A low driverless lifting vehicle has a frame of two upright 10 mm steel side plates, 330 mm apart inside, on a 3 mm steel floor plate, and three identical cross plates tie them together. Measured from the centre line at the floor plate's top, two of the three carry a camera support on M4 screws at ±108 mm, 119 mm up; the third takes a 200 N docking push through M5 screws at ±30 mm, 64 mm up. Cables lie lengthwise on the floor plate and need 80 x 90 mm free on each side of the middle, the lift comes down to 147 mm, and its load leans each side plate outwards with about 110 N m per cross plate; 900 are needed a year, for dry indoor use.

The plate has to hold two side plates upright and still let the harness through. I cut it by laser from 6 mm S355, which welds to its neighbours. Two arches, 100 mm wide and 104 mm high, are open at the bottom, so the cables lie flat on the floor plate. Between them stands a 96 mm leg that takes the docking screws.

Above each arch remains a beam 29 mm high. If it took the whole 110 N m alone, it would see 110,000 / 841 = 130 MPa. The plate is 133 mm high and stays 14 mm below the lift.

Every piece has both sets of holes, so one drawing serves all three places. The lower corners are cut off by 8 mm to clear the weld between side plate and floor plate.

CAD program (build123d, mm):

```python
"""Bulkhead, the cross plate between the side plates (webs). It is drawn flat: X runs across the vehicle from its centre line (y in the comments),
Y runs up from the ground (z in the comments), and the floor plate's top lies at Y = 31."""

from build123d import *

SIDES = (1, -1)
CLEAR = {3: 3.4, 4: 4.5, 5: 5.5, 6: 6.6, 8: 9, 10: 11, 16: 17.5}


def holes(points, diameter):
    """Discs for round holes, as a sketch of their own that the caller adds or subtracts."""
    with BuildSketch(mode=Mode.PRIVATE) as pattern:
        with Locations(*points):
            Circle(diameter / 2)
    return pattern.sketch


CHARGE_Z = 95
FLOOR_Z, FLOOR_T = 28, 3  # base plate
FLOOR_TOP = FLOOR_Z + FLOOR_T
STUD_HOLE = 5  # for the camera support's M4 screws, with room to set it
CHARGE_SCREWS = 60
CHARGE_SCREW_POINTS = [(CHARGE_SCREWS / 2, 0), (-CHARGE_SCREWS / 2, 0)]
WEB_Y = 165
BULKHEAD_T = 6
BULKHEAD_TOP = 164
BULKHEAD_WINDOW = (98, 0, 100, 2 * 135)  # y, z, length, height: an arch, so that cables can lie on the base plate
BRIDGE_SCREWS = [(108, 150), (-108, 150)]


def window(x, y, length, width, radius=12):
    with BuildSketch(mode=Mode.PRIVATE) as outline:
        with Locations((x, y)):
            RectangleRounded(length, width, radius)
    return outline.sketch


def shifted(points, x, y):
    return [(x + u, y + v) for u, v in points]


def cross_plate(top, opening):
    """A plate between the webs, drawn in y and z, with its lower corners cut for the weld."""
    with BuildSketch(mode=Mode.PRIVATE) as outline:
        with Locations((0, FLOOR_TOP)):
            Rectangle(2 * WEB_Y, top - FLOOR_TOP, align=(Align.CENTER, Align.MIN))
        chamfer(outline.vertices().group_by(Axis.Y)[0], 8)
        for side in SIDES:
            add(window(side * opening[0], *opening[1:]), mode=Mode.SUBTRACT)
    return outline.sketch


with BuildPart() as part:
    with BuildSketch():
        add(cross_plate(BULKHEAD_TOP, BULKHEAD_WINDOW))
        add(holes(BRIDGE_SCREWS, STUD_HOLE), mode=Mode.SUBTRACT)
        add(holes(shifted(CHARGE_SCREW_POINTS, 0, CHARGE_Z), CLEAR[6]), mode=Mode.SUBTRACT)
    extrude(amount=BULKHEAD_T)

result = part.part
```
